- Cross handle of a T-shaped chuck key; two hands push on it, one at each end.
- It goes through a plain 16 mm hole in a 42CrMo4 alloy steel shank 25 mm in diameter. It must stay centred there without any loose part.
- Two hands at 400 N each should give 120 N m. The worst case is 147 N m, sometimes from one hand alone.
- Oily hands, coolant, knocks on the floor.
- 1,200 a year, as cheap as it can be made.

Bright C45 bar already has the right diameter and finish, so the part is only sawn, faced, chamfered, knurled and blackened.

The length follows from the hands: at 150 mm from the middle, 2 x 400 x 0.15 = 120 N m. A bar of 320 mm is too short for that: it leaves 10 mm beyond each hand's centre, and a hand is about 85 mm wide. With whole hands on it, their centres are 117.5 mm from the middle and give only 94 N m, 26 N m too little. So the bar is 385 mm long, which puts the hands' centres at 150 mm. At 147 N m from two hands, the bending moment at the shank's side is 490 N x 137.5 mm, or 168 MPa in a 16 mm bar. One hand alone doubles that to about 335 MPa, which is near the limit for this steel but saves a dearer one.

The plain arms slip through the hole. Only the middle 25 mm is knurled, slightly larger than the hole, so it grips over the shank's full width and needs no pin. The 1 mm chamfers spare the palms and lead the bar in.

The model, in build123d:

```python
"""Key bar. Bright bar h9: its arms slip through the shank, and its knurled middle is tight."""

from build123d import *

key_d = 25
key_chamfer = 1
bar_d = 16
bar_l = 385  # room for whole hands, centred 150 mm from the middle
bar_tight = 0.08

with BuildPart() as bar:
    Cylinder(bar_d / 2, bar_l)
    chamfer(bar.edges().filter_by(GeomType.CIRCLE), key_chamfer)
    Cylinder((bar_d + bar_tight) / 2, key_d)

result = bar.part
```
